A hand hole in the side of a robot's cast-iron base lets a fitter reach the cable loop inside. It needs a lid.

- The hole is 226 × 96 mm with 20 mm corners, in the middle of a milled pad of 280 × 152 mm.
- Four M6 threads, 12 mm deep, lie at ±128 and ±64 mm from the hole's centre.
- Nothing hangs on the lid, and there is no pressure behind it.
- Coolant splashes and dust must stay out (IP54).
- It comes off only for cable work, perhaps once in some years.
- 400 a year, as cheap as possible.

With no load and no pressure, this can be a flat sheet. I take 1.9 mm mild steel, laser-cut to 280 × 152 mm with 8 mm corners, so it covers the whole pad and laps the hole by 27 to 28 mm all round. There is nothing to bend and no tool to pay for.

Four 6.6 mm holes match the threads. The screws are up to 256 mm apart, and a thin sheet won't press a loose gasket evenly over that distance. So the lid is bedded in flange sealant, which fills the gap whatever its thickness. Cutting the bead at each opening is acceptable because the lid so rarely comes off.

The model, in CadQuery:

```python
"""Base hatch."""

import cadquery as cq

CLEARANCE = {4: 4.5, 5: 5.5, 6: 6.6, 8: 9, 10: 11, 12: 13.5, 16: 17.5, 20: 22}


def corners(u, v):
    return [(u, v), (-u, v), (-u, -v), (u, -v)]


HATCH_SIZE = (280, 152)
HATCH_SCREWS = corners(128, 64)
COVER_SHEET = 1.9

result = (
    cq.Workplane("XY")
    .rect(*HATCH_SIZE)
    .extrude(COVER_SHEET)
    .edges("|Z")
    .fillet(8)
    .cut(cq.Workplane("XY").pushPoints(HATCH_SCREWS).circle(CLEARANCE[6] / 2).extrude(COVER_SHEET))
)
```
